When a worn surge plug's solder melts at 138 °C, this part must slide in front of the live lug, cut a 1,170 V DC arc and show red, without power.

Positions in mm from the plug's middle and underside, z up. It runs toward -x.

- Chamber: x = -17.3 (-15.3 below z = 5.7) to 10.4, z = 4.3 to 38.8, y = -0.5 (wall) to -7.4.
- Lug's window in the wall: x = -12.8 to -6.4, z = 20 to 34.
- Soldered strip, z = 21 to 33: holds the part back. It slopes outward at 60° from x = -7.2 to an arch at y = -4.
- Spring: 4.6 outside, axis y = -4.2, z = 12, seat at x = 10.4; 3.8 N at 14.4 long.
- Alarm pin: x = 1.7, y = -3.1, held down at z = 4.4, rises 1.8 when tripped.
- Sight opening: x = -18.3 to -16.1, y = ±6, over a gap from z = 39.8 to 41.3. The chamber's top is slotted from x = -3.4 to 10.6, beyond y = -2.

180,000 a year.

One sliding piece does three jobs here: it blocks the arc, frees the alarm pin and moves a flag. I mould it in red PBT-GF30 V0, which insulates and stays stiff beside melting solder.

The plate is 1 mm thick and 17 mm long, and slides 0.1 mm off the wall. Its edge waits at x = -6.8 with a 60° bevel against the strip. Once free, it runs 10.5 mm to the chamber's end. It then reaches 4.5 mm past the window's far edge and 6.1 mm past the near one. A test must prove that this ends the arc.

The spring sits on a 3.2 mm mandrel. A slot in the plate lets the mould reach under the mandrel without a slide; it stays 6 mm below the lug's window.

A shoe at z = 4.4 holds the pin down, and a ramp behind it lets the pin rise as the shutter leaves.

A stem through the top slot carries the flag, 4.2 x 10.2 mm. It starts 8.4 mm away from the sight opening and ends under it. A flange shuts the slot only while the shutter waits: after the run the slot is open from x = -0.3 to 10.6, and the arc's hot gas can blow through it into the cap. The arc test must also show that no flame leaves the plug.

The part in CadQuery (millimetres):

```python
"""Shutter. An arc shutter with the red flag on top and, below, the shoe that holds the sensing pin down."""

from math import radians, tan
import cadquery as cq

DRAFT = 0.5
PLAY = 0.1
CARRIER_R = 0.5
KERB_H = 3.1
WEB_Y = 0.5  # half the thickness of the wall that the shutter slides along
BLADE_X = 11.4
BLADE_W = 7
CAP_SNAP_Z = (3.4, 5.7)
PANE_X = -17.2
PANE_L = 4.2
SIGHT_L = 2.2
CARRIER_X = 18.3
CARRIER_Y = 7.25
CARRIER_H = 39.8
RIM = 1
HOLLOW_H = KERB_H + PLAY
TRAY_X, TRAY_Z, BARB_X = CARRIER_X - RIM, (HOLLOW_H + RIM + 0.1, CARRIER_H - RIM), 15.3
LUG_X = -9.6
LUG_Z = 27
LUG_W = 4.4
STRIP_W = 12
STRIP_ANGLE = 60
POST_X = (BLADE_X, BLADE_X + BLADE_W / 2)
SLEEVE_T = 1
FOOT_X = LUG_X + LUG_W / 2 + 0.2
SHUTTER_X, SHUTTER_Y, SHUTTER_T, SHOE_X = (FOOT_X + 0.4, 10.2), -WEB_Y - PLAY, 1, (-3.5, 3.1)
SHUTTER_Z, SHUTTER_TRAVEL, SHUTTER_CHAMFER = (TRAY_Z[0] + PLAY, TRAY_Z[1] - 0.25), TRAY_X + SHUTTER_X[0], 0.3
FLAG_Z, FLAG_T, STEM_X, STEM_Y = CARRIER_H + 0.25, 0.8, 7.5, -2.2
TRIP_SPRING_X = -4
TRIP_SPRING_Y = -4.2
TRIP_SPRING_Z = 12
TRIP_SPRING_D = 4.6
MANDREL_D = 3.2
TRIP_SPRING_L = POST_X[0] - SLEEVE_T - TRIP_SPRING_X


def at_y(y):
    """The x-z plane at y; it extrudes toward -y."""
    return cq.Workplane("XZ", origin=(0, y, 0))


def drafted(points, height):
    """A prism from the plate's back toward -y, with sharp corners and drafted sides."""
    base = cq.Wire.makePolygon([cq.Vector(x, SHUTTER_Y, z) for x, z in points], close=True)
    tip = base.offset2D(-height * tan(radians(DRAFT)), "intersection")[0]
    return cq.Workplane(obj=cq.Solid.makeLoft([base, tip.translate(cq.Vector(0, -height, 0))]))


(edge, back), (sole, top), (toe, heel), bore = SHUTTER_X, SHUTTER_Z, SHOE_X, TRIP_SPRING_D / 2 + 0.2
flag_x, notch = PANE_X - SIGHT_L / 2 + SHUTTER_TRAVEL + 0.1, (edge + TRAY_X - BARB_X + 0.3, CAP_SNAP_Z[1] + CARRIER_R)
slot = MANDREL_D / 2 + 0.2

shutter = (
    at_y(SHUTTER_Y)
    .polyline([
        (edge + CARRIER_R, top), (edge, top - CARRIER_R), (edge, notch[1]), notch, (notch[0], sole), (back, sole),
        (back, TRIP_SPRING_Z - slot), (TRIP_SPRING_X, TRIP_SPRING_Z - slot),
        (TRIP_SPRING_X, TRIP_SPRING_Z + slot), (back, TRIP_SPRING_Z + slot), (back, top),
    ])
    .close()
    .extrude(SHUTTER_T)
)

# The bevel that bears on the strip's foot
bevel = (
    cq.Workplane("XY", origin=(0, 0, LUG_Z))
    .polyline([(edge, SHUTTER_Y - 0.4), (edge + 1 / tan(radians(STRIP_ANGLE)), SHUTTER_Y - 1.4), (edge, SHUTTER_Y - 1.4)])
    .close()
    .extrude(STRIP_W / 2 + 0.5, both=True)
)
shutter = shutter.cut(bevel)

# Shoe with its ramp, the spring's channel and mandrel, and the flange that shuts the stem's slot until the shutter runs
shoe_h = CARRIER_Y + SHUTTER_Y + PLAY
shoe = drafted(
    [(toe, sole), (heel, sole), (heel + 2, sole + 2), (heel + 2, sole + 2.6), (heel, sole + 2.6), (heel - 1.3, sole + 1.3), (toe, sole + 1.3)],
    shoe_h,
)
channel = drafted(
    [
        (TRIP_SPRING_X - 1.3, TRIP_SPRING_Z - bore - 1.1), (back, TRIP_SPRING_Z - bore - 1.1),
        (back, TRIP_SPRING_Z - bore), (TRIP_SPRING_X, TRIP_SPRING_Z - bore),
        (TRIP_SPRING_X, TRIP_SPRING_Z + bore), (back, TRIP_SPRING_Z + bore),
        (back, TRIP_SPRING_Z + bore + 1.1), (TRIP_SPRING_X - 1.3, TRIP_SPRING_Z + bore + 1.1),
    ],
    shoe_h,
)
mandrel = (
    cq.Workplane("YZ", origin=(TRIP_SPRING_X - 0.5, TRIP_SPRING_Y, TRIP_SPRING_Z))
    .circle(MANDREL_D / 2)
    .extrude(TRIP_SPRING_L - 0.5)
)
flange = drafted(
    [(edge + CARRIER_R, top - 1.3), (back, top - 1.3), (back, top), (edge + CARRIER_R, top)],
    CARRIER_Y + SHUTTER_Y - PLAY,
)
shutter = shutter.union(shoe).union(channel).union(mandrel).union(flange)

# The plate's back clears the chamber's round corners
shutter = shutter.faces(">Y").edges().chamfer(SHUTTER_CHAMFER)

# The flag on its arm and stem
arm = (
    at_y(STEM_Y)
    .polyline([
        (flag_x, FLAG_Z), (STEM_X, FLAG_Z), (STEM_X, top - 0.5),
        (back - 0.1, top - 0.5), (back - 0.1, FLAG_Z + FLAG_T), (flag_x, FLAG_Z + FLAG_T),
    ])
    .close()
    .extrude(2.9)
)
flag = (
    cq.Workplane("XY", origin=(flag_x + PANE_L / 2, 0, FLAG_Z))
    .rect(PANE_L, 2 * (2.9 - STEM_Y))
    .extrude(FLAG_T)
)

result = shutter.union(arm).union(flag)
```
